Operators walk past a travelling carriage whose gearmotor sticks out in front, and this part shuts it in. Sizes are from the carriage's centre, the tilt axis height and the front wall's face. An encoder of 58 mm diameter reaches 91 mm out at 147 mm left and 75 mm up; a terminal box reaches 98 mm out between 7 mm left and 83 mm right. The sides meet plates 610 mm apart, whose front edges are flush with the wall's face. The part spans from a floor sheet 208 mm down to a lid 234 mm up. The lid offers M5 threads 215 mm up, at the centre and 288 mm to each side. A key must reach M8 screws 170 mm down, 132 mm to each side. Spatter and knocks are normal. Build rate: 20 a year.

A flat box would do, but its front corners would stick out at passers-by. I curve the front instead: 3 mm S235 sheet, laser-cut, rolled to an inside radius of 387 mm each side of a 50 mm flat, then folded back at the edges.

It comes to 610 mm wide, 442 mm high and 139 mm deep. The encoder is the tightest point, with 15 mm left to the sheet.

Three 5.5 mm holes near the top take the lid's screws. Two 40 mm holes low down let a key through to the M8 screws, so the cover comes off from the front.

The back edges stop 1 mm short of the wall. The sheet is welded to its floor and painted. Rolling needs no press tool, which 20 a year wouldn't pay for.

The part in CadQuery (millimetres):

```python
"""Cover. Its front looks to -y, and the front wall's face lies at y = -60; x and z count from the carriage's centre and the tilt axis."""

import math
import cadquery as cq

CLEAR = {3: 3.4, 4: 4.5, 5: 5.5, 6: 6.6, 8: 9, 10: 11, 12: 13.5, 16: 18}  # ISO 273 medium


def mirrored(*points):
    """The points, and their mirror images across x = 0."""
    return [(side * p[0], *p[1:]) for side in (-1, 1) for p in points]


def polar(radius, angle):
    return radius * math.cos(math.radians(angle)), radius * math.sin(math.radians(angle))


GIRDER_Z = 730
GIRDER_HEIGHT = 190
GIRDER_TOP = GIRDER_Z + GIRDER_HEIGHT
MODULE = 3
RACK_HEIGHT = 30
RACK_Z = GIRDER_TOP + 1  # the rack is set up to 1 higher or lower on its screws, for its mesh
SYNC_TEETH = 80
IDLER_TEETH = 40
IDLER_Z = -MODULE * (SYNC_TEETH + IDLER_TEETH) / 2
AXIS_Z = RACK_Z + RACK_HEIGHT - MODULE + MODULE * IDLER_TEETH / 2 - IDLER_Z
WALL, WALL_IN, SKIRT_Z = 15, 45, GIRDER_TOP + 60 - AXIS_Z
WALL_OUT = WALL_IN + WALL
SIDE_IN = 305
DECK_Z = 231
SHEET, BEND = 3, 3
COVER_FRONT, COVER_ROUND, COVER_FLAT, COVER_SWEEP = -200, 387, 50, 40
COVER_TOP, COVER_SCREW_Z, COVER_SCREW_X = DECK_Z + SHEET, 215, 288
COVER_HOLES, COVER_HOLE_D = mirrored((132, -170)), 40
COVER_KINK = COVER_FLAT / 2 + (COVER_ROUND + SHEET / 2) * math.tan(math.radians(COVER_SWEEP / 2))


def cover_y(x, inset):
    """Where the cover's slanted ends lie, at that depth inside its face."""
    sweep = math.radians(COVER_SWEEP)
    return COVER_FRONT + SHEET / 2 + (x - COVER_KINK) * math.tan(sweep) + (inset - SHEET / 2) / math.cos(sweep)


def cover_screws():
    """Planes on the cover's face at its three upper screws."""
    out = polar(1, COVER_SWEEP - 90)
    return [cq.Plane((0, COVER_FRONT, COVER_SCREW_Z), (1, 0, 0), (0, -1, 0)),
            *[cq.Plane((side * COVER_SCREW_X, cover_y(COVER_SCREW_X, 0), COVER_SCREW_Z), (-out[1], side * out[0], 0), (side * out[0], out[1], 0)) for side in (-1, 1)]]


def block(inset):
    """The full block within the cover, at that depth inside its face."""
    kink = COVER_KINK + (SHEET / 2 - inset) * math.tan(math.radians(COVER_SWEEP / 2))
    edge = SIDE_IN - inset
    bend_y = cover_y(edge, inset)
    right = [(kink, COVER_FRONT + inset), (edge, bend_y), (edge, -WALL_OUT - 1)]
    return (
        cq.Workplane("XY", origin=(0, 0, SKIRT_Z))
        .polyline([(-x, y) for x, y in reversed(right)] + right)
        .close()
        .extrude(COVER_TOP - SKIRT_Z)
        .edges("|Z")
        .filter(lambda e: abs(e.Center().y - bend_y) < 0.01)
        .fillet(BEND + SHEET - inset)
        .edges("|Z and <Y")
        .fillet(COVER_ROUND + SHEET - inset)
    )


part = block(0).cut(block(SHEET))

for plane in cover_screws():
    part = part.cut(cq.Workplane(plane).circle(CLEAR[5] / 2).extrude(-(SHEET + 1)))

radius = COVER_ROUND + SHEET
for x, z in COVER_HOLES:  # the key's way to the lower screws
    sine = (x - math.copysign(COVER_FLAT / 2, x)) / radius
    cosine = math.sqrt(1 - sine * sine)
    plane = cq.Plane((x, COVER_FRONT + radius * (1 - cosine), z), (cosine, sine, 0), (sine, -cosine, 0))
    part = part.cut(cq.Workplane(plane).circle(COVER_HOLE_D / 2).extrude(-2 * SHEET))

result = part
```
